This piece turns a gripper piston's 14 mm stroke into 8 mm of radial travel at four jaws, 90° apart, pushing them open and pulling them shut. At mid-stroke, with heights from the body's lower face, each jaw has a slanted T-slot between 4.2 and 18.8 mm, leaning outward 29.7° from the axis: its inner face is 12 mm out at height 0, and behind 3.5 mm lips with a 4.3 mm gap lies a space 9.8 mm wide and 3.5 mm deep, with 1 mm corner radii at the lips, 0.5 mm ones at its bottom and 0.35 mm chamfers on the lips' back edges. The body leaves room from 0 to 24.5 mm for the whole stroke, in a cross of 14 mm wide channels 65 mm long, and guides and seals a 16 mm rod from 24.5 to 32 mm; the piston has a 16 mm pilot from 39 mm and a keyed pocket from 42.5 to 44 mm, flat 6.55 mm out at 45° to the jaws, and an M8 screw that reaches 13 mm into the rod. Two jaws may take the full 2.7 kN closing force; 400 a year.

Sliding ramps under load want a hard skin on a tough core, so the piece is 16MnCr5, turned and milled, case-hardened to 60 HRC and ground. Rod and cross are one piece, which saves a joint in the load path.

The cross is 9.5 mm high, which leaves 0.4 mm below and 0.6 mm above at the ends of the stroke. Each arm ends in a T-shaped lug 9.5 mm wide on a 4 mm neck. The lug is ground to 3.4 mm, so it has 0.05 mm of play on each ramp face. Its inner edges are chamfered 0.8 mm to clear the radii behind the lips, and a small lead helps it under them.

If two jaws carry the closing force, each lug takes 2,745 N / 2 / sin 29.7° = 2.8 kN. Fully closed, only 4.4 mm of its height is engaged, so the 0.5 mm root radius is the weak spot and must be smooth.

The rod's end has a flat for the piston's key and an M8 thread.

The model, in build123d:

```python
"""Wedge hook. A cross on the piston rod; each arm ends in a slanted T-shaped lug."""

from math import atan2, cos, degrees, radians, sin, tan
from build123d import *

JAW_STROKE = 8
PISTON_STROKE = 14
RAMP = degrees(atan2(JAW_STROKE, PISTON_STROKE))
RAMP_SLOPE = JAW_STROKE / PISTON_STROKE
ROD_D = 16
JAW_ANGLES = (45, 135, 225, 315)
REAR = 90
HOUSING_H = 55
EDGE = 0.3
BOLT_ANGLES = (0, 90, 180, 270)
RELIEF = 0.2  # between faces that pass without bearing
BORE_FLOOR = 32
ROD_LEAD = 0.5
SPIGOT_H = 2
PISTON_HUB = BORE_FLOOR + PISTON_STROKE / 2
PISTON_TOP = HOUSING_H - SPIGOT_H - PISTON_STROKE / 2
ROD_SEAT_H = 5
ROD_PLAY = 0.05
TANG_D, TANG_H, TANG_FLAT = 15.4, 1.5, 6.5  # the rod's end has a flat for the piston's key
PAD_H = 1
PISTON_SCREW = 8
PISTON_SCREW_L = 16
HOOK_X = 12  # how far out the jaw's slanted inner face lies at height 0; sizes across the ramp count outward from that face
LIP_T, LUG_T, CORE_GAP = 3.5, 3.5, 0.3
LUG_W = 9.5
NECK_W = 4
LUG_PLAY = 0.05  # the jaw's T-slot is broached before hardening, not eroded after it, and the lug is ground to suit
HOOK_R = 0.5
LUG_INNER_EDGE = 0.8
LUG_OUTER_EDGE = 0.5
LUG_LEAD, LUG_LEAD_H = 0.4, 1  # leads a lug under the lips
WEDGE_D, WEDGE_H, WEDGE_CORNER_R = 59, 9.5, 4.5
PLATE_GAP = 0.4  # left under the wedge at the lower end of its stroke
WEDGE_LOW = PLATE_GAP + PISTON_STROKE / 2
WEDGE_TOP = WEDGE_LOW + WEDGE_H
ROD_END = PISTON_HUB + ROD_SEAT_H
PILOT_TOP = ROD_END - TANG_H
PITCH = {2.5: 0.45, 3: 0.5, 5: 0.8, 8: 1.25}
POINT = tan(radians(31))  # a drill's point, in radii
RAMP_PLANE = Plane(origin=(HOOK_X, 0, 0), x_dir=(0, -1, 0), z_dir=(sin(radians(RAMP)), 0, cos(radians(RAMP))))
FAR = 150


def core(d):
    """The tap drill for a coarse thread."""
    return round(d - PITCH[d] + 0.02, 1) if d > 3 else d - PITCH[d]


def thread_depths(d, engaged):
    """Depth of the thread, and of its core hole, for a screw that goes in so far."""
    thread = round(engaged + 1.5 * PITCH[d] + 0.1, 1)
    return thread, round(thread + 1.5 * PITCH[d] + 0.2, 1)


def drilled(d, depth):
    """A blind hole with the drill's point, down from z = 0."""
    with BuildPart() as hole:
        with BuildSketch(Plane.XZ):
            Polygon((0, 0), (0, -depth - POINT * d / 2), (d / 2, -depth), (d / 2, 0), align=None)
        revolve(axis=Axis.Z)
    return hole.part


def tapped(d, thread, depth):
    """A blind tapped hole, down from z = 0."""
    core_hole = drilled(core(d), depth)
    with BuildPart() as hole:
        add(core_hole)
        Hole(d / 2, thread, mode=Mode.ADD)
        split(bisect_by=Plane.XY, keep=Keep.BOTTOM)
    return hole.part


def ramp_x(z, across):
    """How far from the gripper's axis a point of height z lies, so far across the ramp from the jaw's slanted face."""
    return HOOK_X + RAMP_SLOPE * z + across / cos(radians(RAMP))


ROD_THREAD = thread_depths(PISTON_SCREW, PISTON_SCREW_L - (PISTON_TOP + PAD_H - ROD_END))
OUTER_RAMP, INNER_RAMP = LIP_T + LUG_T - LUG_PLAY, LIP_T + LUG_PLAY
LEAD_X, LEAD_Y = ramp_x(WEDGE_TOP, INNER_RAMP) + LUG_LEAD - LUG_LEAD_H, NECK_W / 2 + HOOK_R
TANG_ANGLE = REAR - JAW_ANGLES[0]  # the wedge's own X axis lies along the first jaw


def lug_lead():
    """A V-shaped cut with a round end, along Y from the origin."""
    with BuildPart() as lead:
        with BuildSketch(Plane.XZ):
            Polygon((0, -LUG_LEAD_H), (LUG_LEAD_H, 0), (-LUG_LEAD_H, 0), align=None)
        extrude(amount=-LUG_W / 2)
        Cone(0, LUG_LEAD_H, LUG_LEAD_H, align=(Align.CENTER, Align.CENTER, Align.MAX))
    return lead.part


lead = lug_lead()
with BuildPart() as wedge:
    with BuildSketch(Plane.XY.offset(WEDGE_LOW)) as cross:
        Rectangle(FAR, LUG_W)
        Rectangle(LUG_W, FAR)
        fillet(cross.vertices().sort_by_distance((0, 0, 0))[:4], WEDGE_CORNER_R)
        Circle(WEDGE_D / 2, mode=Mode.INTERSECT)
    extrude(amount=WEDGE_H)

    # The outer ramp pushes a jaw open; two grooves take the jaw's lips, which the lug pulls shut
    for angle in BOLT_ANGLES:
        with BuildSketch(Plane(Rot(0, 0, angle) * RAMP_PLANE.location)):
            with Locations((0, OUTER_RAMP)):
                Rectangle(2 * LUG_W, LUG_W, align=(Align.CENTER, Align.MIN))
            for side in (1, -1):
                with Locations((side * (NECK_W + LUG_W) / 2, -CORE_GAP)):
                    RectangleRounded(LUG_W, CORE_GAP + INNER_RAMP, HOOK_R, align=(Align.CENTER, Align.MIN))
                for across, edge in ((INNER_RAMP, LUG_INNER_EDGE), (OUTER_RAMP, LUG_OUTER_EDGE)):
                    with Locations((side * LUG_W / 2, across)):
                        RegularPolygon(edge, 4)
        extrude(amount=WEDGE_D, mode=Mode.SUBTRACT)
        with Locations(*[Rot(0, 0, angle) * Pos(LEAD_X, side * LEAD_Y, WEDGE_TOP) * Rot(0, 0, 90 - side * 90) for side in (1, -1)]):
            add(lead, mode=Mode.SUBTRACT)

    # Rod: a lead-in for its seal and the piston's pilot bore, the keyed end, and the screw's thread
    with BuildSketch(Plane.XZ):
        rod, tang = (ROD_D - ROD_PLAY) / 2, TANG_D / 2
        Polygon((0, WEDGE_TOP), (rod, WEDGE_TOP), (rod, PILOT_TOP - ROD_LEAD), (tang, PILOT_TOP), (tang, ROD_END - EDGE),
                (tang - EDGE, ROD_END), (0, ROD_END), align=None)
    revolve(axis=Axis.Z)
    with BuildSketch(Plane.XZ.rotated((0, 0, TANG_ANGLE))):
        Polygon((TANG_FLAT, PILOT_TOP - RELIEF), (ROD_D, PILOT_TOP - RELIEF), (ROD_D, ROD_END), (TANG_FLAT - EDGE, ROD_END),
                (TANG_FLAT, ROD_END - EDGE), align=None)
    extrude(amount=ROD_D, both=True, mode=Mode.SUBTRACT)
    with Locations((0, 0, ROD_END)):
        add(tapped(PISTON_SCREW, *ROD_THREAD), mode=Mode.SUBTRACT)

result = wedge.part
```
